Moving jaw for a clamp that holds sheet or sections while they are welded. Two fixed tips, each 19 wide at 48 centres, press the work against it.

Datum: the middle of the base on the gripping side, z up the jaw, x toward the fixed tips; mm.

- The tips land at z = 87 to 93, x = 11 to 12.5. There the jaw must be flat and lean 13° toward +x.
- Sheet lying on those faces must be able to pass at least 40 below the tips.
- A nozzle needs 25 clear between the gripping points. Overall width is 75 at most.
- The base joins permanently to a plate 6 thick on the centre line. The plate's edge slopes 30°, falling toward the back, and its horn supports the jaw's back up to z = 18. The jaw must centre itself there.
- Load: 1 kN in all, square to the gripping faces.
- Hot spatter, damp; 30,000 a year.

The gripping faces must lean 13° and still let sheet pass below them, so the fork is cranked. Measured between the corners of its bends, each prong runs upright for 50 mm, leans 20° for the next 20 mm, and ends in a 26.5 mm length at 13°. The corners are rounded to a 40 mm radius.

The fork is a U of 4 mm C45, 67 mm wide, with 19 mm prongs and a 29 mm window. Beside the window's foot the load has a lever of 61 mm on 41 mm of plate: 1,000 × 61 / (41 × 4² / 6) ≈ 560 MPa as flat plate. Soft C45 would bend, so the fork is hardened to 44 HRC after welding.

Ribs 2.6 mm high stiffen the prongs. They fade out about 75 mm along, which leaves the pads flat where the tips land. A 6.2 mm slot in the base straddles the 6 mm plate and centres the fork.

The part in CadQuery (millimetres):

```python
"""Moving fork."""

import math
import cadquery as cq

FORK_PLATE = 4
PLATE = 6
FORK_WIDTH, WINDOW, WINDOW_Z, TIP_R = 67, 29, 37, 2.5
SADDLE_PLAY, SADDLE_Z, LUG = 0.2, 0.3, 2  # a slot between two lugs straddles the plate, and centres the fork for welding
GROOVE_R, RIB_HEIGHT, RIB_GAP = 8, 2.6, 5
CRANK = 13
MOVING_FORK = dict(legs=((50, 0), (20, 20), (26.5, CRANK)), bend=40, rib=((65, RIB_HEIGHT), (70, 1.8), (75, -0.5)),
                   saddle=PLATE + SADDLE_PLAY)


def turned(point, angle, origin=(0, 0)):
    """Where a point lies if its piece stands at origin and leans toward +x by angle."""
    c, s = math.cos(math.radians(angle)), math.sin(math.radians(angle))
    return (origin[0] + point[0] * c + point[1] * s, origin[1] - point[0] * s + point[1] * c)


def row_at(rows, z):
    """The sizes at z, on smooth curves through the rows that stay level where a size repeats."""
    rates = [[(v - u) / (b[0] - a[0]) for u, v in zip(a, b)] for a, b in zip(rows, rows[1:])]
    slopes = [rates[0], *([2 * p * q / (p + q) if p * q > 0 else 0 for p, q in zip(*pair)] for pair in zip(rates, rates[1:])), rates[-1]]
    k = sum(row[0] < z for row in rows[1:-1])
    h = rows[k + 1][0] - rows[k][0]
    t = (z - rows[k][0]) / h
    return [a + (b - a) * t * t * (3 - 2 * t) + h * t * (1 - t) * (p * (1 - t) - q * t) for a, b, p, q in zip(rows[k], rows[k + 1], slopes[k], slopes[k + 1])]


def fork_face(legs, bend, beyond=0, depth=0):
    """The line of a fork's gripping face, depth into its plate, run on past both ends."""
    line, at = cq.Workplane("XZ").moveTo(-depth, -beyond), (0, 0)
    for (length, lean), (_, next_lean) in zip(legs, legs[1:]):
        at = turned((0, length), lean, at)
        cut = bend * math.tan(math.radians(abs(next_lean - lean)) / 2)
        line = (
            line.lineTo(*turned((-depth, -cut), lean, at))
            .tangentArcPoint(turned((-depth, cut), next_lean, at), relative=False)
        )
    length, lean = legs[-1]
    return line.lineTo(*turned((-depth, length + beyond), lean, at))


def fork_rib(depth, legs, bend, rib):
    """The bead that rises beside the horn, follows one prong over its bends, and fades."""
    middle, centre = (FORK_WIDTH + WINDOW) / 4, (WINDOW_Z + FORK_WIDTH / 2) / 2
    profile, turn = fork_face(legs, bend).wire().val(), middle * math.pi / 2
    profile_length = profile.Length()
    heights = [(RIB_GAP, -0.5), (RIB_GAP + 5, 1.8), (RIB_GAP + 10, RIB_HEIGHT), *[(z + turn - centre, height) for z, height in rib]]

    def station(s):
        angle = min(s, turn) / middle
        along = (centre - middle * math.cos(angle) + max(s - turn, 0)) / profile_length
        at, way = profile.positionAt(along), profile.tangentAt(along)
        return cq.Plane(
            origin=(at.x, middle * math.sin(angle), at.z),
            xDir=(way.z, 0, -way.x),
            normal=(way.x * math.sin(angle), math.cos(angle), way.z * math.sin(angle)),
        )

    fine, planes = [RIB_GAP + (heights[-1][0] - RIB_GAP) * i / 500 for i in range(501)], []
    for s in fine:  # a section at every 3 mm of the crest
        plane = station(s)
        if not planes or s == fine[-1] or (plane.toWorldCoords((-8, 0)) - planes[-1][1].toWorldCoords((-8, 0))).Length > 3:
            planes.append((s, plane))

    sections, radius, back = [], GROOVE_R + depth, 1.5
    for s, plane in planes:
        x = GROOVE_R - row_at(heights, s)[1]
        half = math.sqrt(radius**2 - (x - back) ** 2)
        sections.append(
            cq.Workplane(plane)
            .moveTo(back, half)
            .threePointArc((x - radius, 0), (back, -half))
            .close()
            .val()
        )
    return cq.Workplane(obj=cq.Solid.makeLoft(sections))


def fork_form(depth, legs, bend, rib):
    """All that lies on the gripping side of a fork, and depth into its plate."""
    bead = fork_rib(depth, legs, bend, rib)
    return (
        fork_face(legs, bend, 10, depth)
        .hLineTo(60)
        .vLineTo(-10)
        .close()
        .extrude(FORK_WIDTH / 2 + 10, both=True)
        .union(bead)
        .union(bead.mirror("XZ"))
    )


def fork_outline(length, saddle):
    """The flat U, with its saddle, as a block across the fork."""
    outer, inner = FORK_WIDTH / 2, WINDOW / 2
    u = (
        cq.Workplane("YZ")
        .moveTo(-outer, length)
        .lineTo(-outer, outer)
        .threePointArc((0, 0), (outer, outer))
        .lineTo(outer, length)
        .lineTo(inner, length)
        .lineTo(inner, WINDOW_Z)
        .threePointArc((0, WINDOW_Z - inner), (-inner, WINDOW_Z))
        .lineTo(-inner, length)
        .close()
        .extrude(55, both=True)
        .edges("|X and >Z")  # the tips
        .fillet(TIP_R)
    )
    half = saddle / 2 + LUG
    lugs = (
        cq.Workplane("YZ")
        .polyline([(-half, -LUG), (half, -LUG), (half + 2 * LUG, 2 * LUG), (-half - 2 * LUG, 2 * LUG)])
        .close()
        .extrude(55, both=True)
        .edges("|X and <Z")
        .fillet(1)
    )
    slot = (
        cq.Workplane("YZ")
        .center(0, SADDLE_Z - 1.5 * LUG)
        .rect(saddle, 3 * LUG)
        .extrude(60, both=True)
    )
    return u.union(lugs).cut(slot)


def fork(legs, bend, rib, saddle):
    top = sum(length * math.cos(math.radians(lean)) for length, lean in legs)
    return (
        fork_form(FORK_PLATE, legs, bend, rib)
        .cut(fork_form(0, legs, bend, rib))
        .intersect(fork_outline(top, saddle))
    )


result = fork(**MOVING_FORK)
```
